At the rear of an outdoor inspection robot, this cover closes the end and carries the stop button and the rear bumper. Measure y rearward from the robot's middle and z from the floor, in mm. The hull's end face is at y 282, with M5 threads at x ±61, z 367, and a cable plug standing out to y 304 at z 345. The deck ahead lies at z 400 and overhangs the end face to y 286. The button needs a 22 mm panel hole and 38 below the panel; the folded arm passes over it at z 522. The bumper is 104 × 13 with M4 threads at x ±38, and meets obstacles around z 200. Two 7 mm guard posts come down at x ±108, y 319, to z 372. Side fairings bolt on at x ±124, with 2.9 mm screws at y 336, z 335 and y 300, z 370. Nothing may pass y 425. It takes knocks and rain; 50 a year.

One cover has to join a low bumper, a high button and two side fairings, and only 50 are needed a year. A mould makes no sense, so I print it in PA12 powder, with 3 mm walls and the side toward the hull open, where the powder comes out.

Two 14 mm bosses run from the rear face to the hull, so the M5 screws clamp solid nylon and a driver reaches them from behind. Webs tie the bosses to the shell, and heels below them bear on the hull down to z 331, which steadies the cover when the bumper is hit.

The top is at z 425, with a raised ring round the 22.5 mm button hole. The bumper lies in a shallow seat at z 200. Its screws go in from inside, through two 14 mm driver holes in the opposite wall. Blind sockets of 7.6 mm take the guard posts with room for adhesive.

The floor has a 6 mm drain hole at x 0, y 340. Without it, rain that gets in from the hull's side would stand 10 mm deep behind the bumper, up to the edge of the driver holes.

The model, in FreeCAD:

```python
"""Tail. Drawn like the robot's front cover, the nose, and pointing to -y: the brief's y is -y here."""

import math

import FreeCAD as App
import Part
from FreeCAD import Vector

CLEAR = {2.5: 2.9, 3: 3.4, 4: 4.5, 5: 5.5, 6: 6.6, 8: 9}
SPOTFACE = {3: 6, 4: 8, 5: 9, 6: 11}
TAPPING_CLEAR = 3.3
SHELL = 3  # wall of the printed covers


def both(points):
    """Points and their mirror images across u = 0; half an outline gives the whole."""
    return [*points, *((-p[0], *p[1:]) for p in points[::-1] if p[0])]


DECK = 400
DRAFT = 1
TROUGH_R = 75
TROUGH_Z = 298
HULL_END = 282
RIB_R = 81
LID_END = 286
HEEL_Z = 331  # nose and tail bear on the hull down to here
END_BOLTS = both([(61, 367)])
NOSE_Y, NOSE_BACK, NOSE_X, NOSE_Z, NOSE_BROW, NOSE_RAKE = 368, 287, 124, 319, 379, 12
LIDAR_Y = -324
BAR_L = 104
BAR_D = 13
TAIL_BAR_Z = 200
BAR_BOLTS = both([(38, 0)])
WING_BOLTS = [(-336, 335), (-300, 370)]
TAIL_Y, TAIL_TOP, STOP_BUTTON_Y = 371, 425, 309
TAIL_FRONT = both([(50, TAIL_TOP), (72, 395), (72, 210), (45, 180)])
RAIL_D = 7
POST_FOOT = (108, -319, 372)
XY = App.Placement()
YZ = App.Placement(Vector(0, 0, 0), App.Rotation(Vector(1, 1, 1), 120))
XZ = App.Placement(Vector(0, 0, 0), App.Rotation(Vector(1, 0, 0), 90))  # the normal of XZ is -y


def shape(points):
    """A polygon."""
    return Part.Face(Part.makePolygon([Vector(u, v, 0) for u, v in points + points[:1]]))


def inset(points, by):
    """A clockwise outline with its sides moved inwards."""
    result = []
    for before, point, after in zip(points[-1:] + points, points, points[1:] + points[:1]):
        normals = []
        for a, b in ((before, point), (point, after)):
            length = math.dist(a, b)
            normals.append(((b[1] - a[1]) / length, (a[0] - b[0]) / length))
        (u0, v0), (u1, v1) = normals
        share = by / (1 + u0 * u1 + v0 * v1)
        result.append((point[0] + (u0 + u1) * share, point[1] + (v0 + v1) * share))
    return result


def slab(sketch, z0, z1, plane=XY):
    face = shape(sketch) if isinstance(sketch, list) else sketch
    low, high = min(z0, z1), max(z0, z1)
    solid = face.translated(Vector(0, 0, low)).extrude(Vector(0, 0, high - low))
    return solid.transformed(plane.toMatrix())


def oblong(width, height, radius, at, z0, z1, plane=XY):
    """A block with rounded corners, centred on a point of the plane."""
    depth = abs(z1 - z0)
    block = Part.makeBox(width, height, depth, Vector(at[0] - width / 2, at[1] - height / 2, min(z0, z1)))
    corners = [e for e in block.Edges if e.BoundBox.ZLength > depth / 2]
    return block.makeFillet(radius, corners).transformed(plane.toMatrix())


def rods(diameter, z0, z1, at, plane=XY):
    """Cylinders, for bosses and holes."""
    return [
        Part.makeCylinder(diameter / 2, abs(z1 - z0), Vector(u, v, min(z0, z1))).transformed(plane.toMatrix())
        for u, v in at
    ]


def counterbored(size, z0, seat, z1, at, plane=XY):
    return rods(SPOTFACE[size], z0, seat, at, plane) + rods(CLEAR[size], seat, z1, at, plane)


def trough(radius, top):
    """A round-bottomed section whose sides lean out by the draft."""
    lean = math.radians(DRAFT)
    side = (radius * math.cos(lean), TROUGH_Z - radius * math.sin(lean))
    brim = (side[0] + (top - side[1]) * math.tan(lean), top)
    a, b = Vector(side[0], side[1], 0), Vector(brim[0], top, 0)
    c, d = Vector(-brim[0], top, 0), Vector(-side[0], side[1], 0)
    arc = Part.Arc(d, Vector(0, TROUGH_Z - radius, 0), a).toShape()
    lines = [Part.LineSegment(p, q).toShape() for p, q in ((a, b), (b, c), (c, d))]
    return Part.Face(Part.Wire(lines + [arc]))


def shifted(points, by):
    return [(u + by[0], v + by[1]) for u, v in points]


def nose_top(y):
    return NOSE_BROW + (y + NOSE_Y) * math.tan(math.radians(NOSE_RAKE))


LIDAR_PLANE = App.Placement(Vector(0, LIDAR_Y, nose_top(LIDAR_Y)), App.Rotation(Vector(1, 0, 0), NOSE_RAKE))


def prow(plan, wall=0):
    """The raked block that nose and tail share, or with `wall` the room in it."""
    if wall:
        plan = inset([(u, v + 2 * wall * (v == -NOSE_BACK)) for u, v in plan], wall)
    above = Part.makeBox(400, 400, 50 + wall, Vector(-200, -200, -wall))
    return slab(plan, NOSE_Z + wall, DECK).cut(above.transformed(LIDAR_PLANE.toMatrix()))


def prow_fittings(front, room):
    """Bosses for the two bolts into the hull, with webs and heels; holes for the side fairings' screws and sockets for the guard posts."""
    added, removed = [], []
    for x, z in END_BOLTS:
        web = slab([(-front, z), (-NOSE_BACK, z), (-NOSE_BACK, TAIL_TOP), (-front, TAIL_TOP)], x - 2, x + 2, YZ)
        added.append(web.common(room))
        added.append(slab([(-HULL_END, z), (-HULL_END - 50, z), (-HULL_END - 8, HEEL_Z), (-HULL_END, HEEL_Z)], x - 2, x + 2, YZ))
    added += rods(14, front - 1, HULL_END, END_BOLTS, XZ)
    removed += counterbored(5, front + 5, HULL_END + 10, HULL_END, END_BOLTS, XZ)
    for way in (-1, 1):
        removed += rods(TAPPING_CLEAR, way * NOSE_X, way * (NOSE_X - SHELL), WING_BOLTS, YZ)
    posts = both([POST_FOOT[:2]])
    added += rods(15, POST_FOOT[2] - SHELL, nose_top(POST_FOOT[1]) + 1, posts)
    removed += rods(RAIL_D + 0.6, POST_FOOT[2], DECK, posts)
    return added, removed


def bumper_seat(front, z):
    added = [oblong(BAR_L + 14, BAR_D + 10, 6, (0, z), front - 1, front - 7, XZ)]
    removed = [oblong(BAR_L + 8, BAR_D + 4, 4, (0, z), front + 1, front - 3, XZ)]
    removed += rods(CLEAR[4], front, front - 7, shifted(BAR_BOLTS, (0, z)), XZ)
    removed += rods(5, front, front - 7, [(0, z)], XZ)
    return added, removed


def collar(front):
    """The round throat that carries the hull's round-bottomed shape on into the tail."""
    top = NOSE_Z - 0.3
    return [
        slab(trough(TROUGH_R - 4, top), front, LID_END, XZ),
        slab(trough(RIB_R - 2, top), LID_END + 12, LID_END, XZ),
    ]


plan = both([(NOSE_X, -NOSE_BACK), (NOSE_X, -350), (60, -362)])
side = [(-310, 180), (-TAIL_Y, 180), (-TAIL_Y, 391), (-346, TAIL_TOP), (-260, TAIL_TOP), (-205, DECK + 2), (-205, DECK + 0.5), (-NOSE_BACK, DECK + 0.5), (-NOSE_BACK, NOSE_Z), (-310, NOSE_Z)]
hollow = [(-313, 183), (SHELL - TAIL_Y, 183), (SHELL - TAIL_Y, 390), (-344.5, TAIL_TOP - SHELL), (-260.5, TAIL_TOP - SHELL), (-200, DECK - 4), (-200, NOSE_Z + SHELL), (-313, NOSE_Z + SHELL)]

tail = slab(side, -100, 100, YZ).common(slab(TAIL_FRONT, 200, TAIL_Y, XZ))
tail = tail.multiFuse([prow(plan)] + collar(311)).removeSplitter()

room = slab(hollow, -100, 100, YZ).common(slab(inset(TAIL_FRONT, SHELL), 200, TAIL_Y, XZ))
room = room.multiFuse([prow(plan, SHELL), slab(trough(TROUGH_R - 11, NOSE_Z + 10), LID_END, 320, XZ)]).removeSplitter()
tail = tail.cut(room)

added, removed = prow_fittings(TAIL_Y, room)
seat_added, seat_removed = bumper_seat(TAIL_Y, TAIL_BAR_Z)
added += seat_added
removed += seat_removed
removed += rods(14, 314, 309, shifted(BAR_BOLTS, (0, TAIL_BAR_Z)), XZ)  # for the driver
removed += rods(6, 179, 184, [(0, -340)])  # drains the floor
groove = oblong(104, 110, 8, (0, 280), TAIL_Y, TAIL_Y - 1, XZ)
removed.append(groove.cut(oblong(101, 107, 6.5, (0, 280), TAIL_Y + 1, TAIL_Y - 2, XZ)))
for way in (-1, 1):
    removed.append(slab([(-340, 300), (-340, 240), (-366, 222), (-366, 300)], way * 72, way * 71, YZ))
added.append(Part.makeCylinder(21, 1.5, Vector(0, -STOP_BUTTON_Y, TAIL_TOP - 1)))
added.append(Part.makeCone(21, 20, 1, Vector(0, -STOP_BUTTON_Y, TAIL_TOP + 0.5)))
removed += rods(22.5, TAIL_TOP - SHELL, TAIL_TOP + 2, [(0, -STOP_BUTTON_Y)])  # IEC 60947-5-1 panel hole

tail = tail.multiFuse(added).removeSplitter()
for tool in removed:
    tail = tail.cut(tool)

result = tail.removeSplitter()
Part.show(result)
```
